Design the upper shaft of a film-stretching roller, one per machine, 300 a year. Heights start at the lower end of the roller's upper hub, which has a 20 mm bore, 40 mm long.
- A 6003 bearing, 17 x 35 x 10 mm, starts at 65. It may float in its housing, so the shaft must locate it from below.
- A chain sprocket, bore 17 with a 5 mm keyway, fills 90.4 to 115.4; its teeth are at 93. An M6 set screw in its hub, at 105.5, grips the shaft and fixes its height. It brings in 22 N m, 44 at peak.
- A gear with a 126 mm pitch circle stands on the sprocket. Its bore is also 17, with a 5 mm keyway and a hub 32 mm long; its teeth centre at 123. It carries away 31 N m, 62 at peak, because the film helps to turn the roller.

The chain pulls with up to 1,700 N. A cover lies at 156. Speed is 96 rpm.

Both drives overhang the bearing, so I check bending there first. The chain gives 1,700 x 23 mm = 39 N m. The gear's 62 / 0.063 = 984 N is 1,047 N along the line of its 20° teeth, and at 53 mm gives 55 N m. If both lined up, 94 N m on 17 mm would be 195 MPa at peak, which C45 takes.

The keys decide the rest. At the gear, 62 N m press with 7,300 N. A 28 mm key, standing 2 mm proud, bears that at 159 MPa; a 20 mm one would see 243. The sprocket's smaller torque gets by with 20 mm.

The shaft is turned from 22.2 mm bright bar, left as drawn between hub and bearing. Below, 20.05 mm presses into the hub over its full 40 mm. A 20.5 mm shoulder at 65 carries the bearing's inner ring without touching the shield, on a seat of 17.01 mm. Above it the shaft drops to 16.98, so sprocket and gear slide on. No step carries them from below; the sprocket's set screw does that. A circlip groove at 147.4 holds the gear down, and the end at 151.4 clears the cover.

CAD program (CadQuery, mm):

```python
"""Slow shaft."""

import cadquery as cq

SNUG = 0.01
CHAIN_06B = dict(pitch=9.525, roller=6.35, inner=5.72, outer=11, plate=8.2, tooth=5.3)
HEAD_UNDER = 662
GEAR_WIDTH = 16
CORE_LENGTH = 525
CORE_FOOT = 115
STRETCH_BAR = 22.225
DISC_INSET = 3
DISC_LENGTH = 40
DISC_BORE = 20
DISC_PRESS = 0.05
JOURNAL_SHOULDER = 20.5
DISC_HEIGHTS = (CORE_FOOT + DISC_INSET, CORE_FOOT + CORE_LENGTH - DISC_INSET - DISC_LENGTH)
SLOW_END = 17
SLOW_HUB = 32
GEAR_KEYS = {SLOW_HUB: 28, GEAR_WIDTH: 12}  # length of the key for each length of hub
CHAIN_Z = 690
SPROCKET_LENGTH = 25
SPROCKET_FOOT = CHAIN_Z - CHAIN_06B["tooth"] / 2
GEAR_Z = SPROCKET_FOOT + SPROCKET_LENGTH
PX = (1, 0, 0)
PZ = (0, 0, 1)


def keyseat(z, d, width, length, depth):
    """A DIN 6885 keyseat centred at z on the +x side of an upright shaft."""
    plane = cq.Plane(origin=(d / 2 - depth, 0, z), xDir=PZ, normal=PX)
    return cq.Workplane(plane).slot2D(length, width).extrude(depth + 1)


def turned(*corners):
    """Revolves a half section, given as (diameter, z), about z."""
    half = cq.Workplane("XZ").polyline([(d / 2, z) for d, z in corners]).close()
    return half.revolve(360, (0, 0, 0), (0, 1, 0))


def circlip_groove(d, z, way=1):
    """Corners of the DIN 471 groove that begins at z on a shaft of diameter d."""
    floor, width = {12: (11.5, 1.1), 15: (14.3, 1.1), 17: (16.2, 1.1), 20: (19, 1.3)}[round(d)]
    return [(d, z), (floor, z), (floor, z + way * width), (d, z + way * width)]


d = SLOW_END
hub = SLOW_HUB

seat, press, end = 17 + SNUG, DISC_BORE + DISC_PRESS, d - 0.02
collar, step, gear = (z - DISC_HEIGHTS[1] for z in (HEAD_UNDER, SPROCKET_FOOT, GEAR_Z))
clip = gear + hub

shaft = turned(
    (0, 0),
    (press - 1, 0),
    (press, 1),
    (press, DISC_LENGTH),
    (STRETCH_BAR, DISC_LENGTH),
    (STRETCH_BAR, collar - 2),
    (JOURNAL_SHOULDER, collar - 2),
    (JOURNAL_SHOULDER, collar),
    (seat, collar),
    (seat, collar + 11),
    (end, collar + 12),
    *circlip_groove(end, clip),
    (end, clip + 3),
    (end - 2, clip + 4),
    (0, clip + 4),
)
shaft = shaft.cut(keyseat(clip - hub / 2, d, 5, GEAR_KEYS[hub], 3))
shaft = shaft.cut(keyseat(step + SPROCKET_LENGTH / 2, d, 5, 20, 3))

result = shaft
```
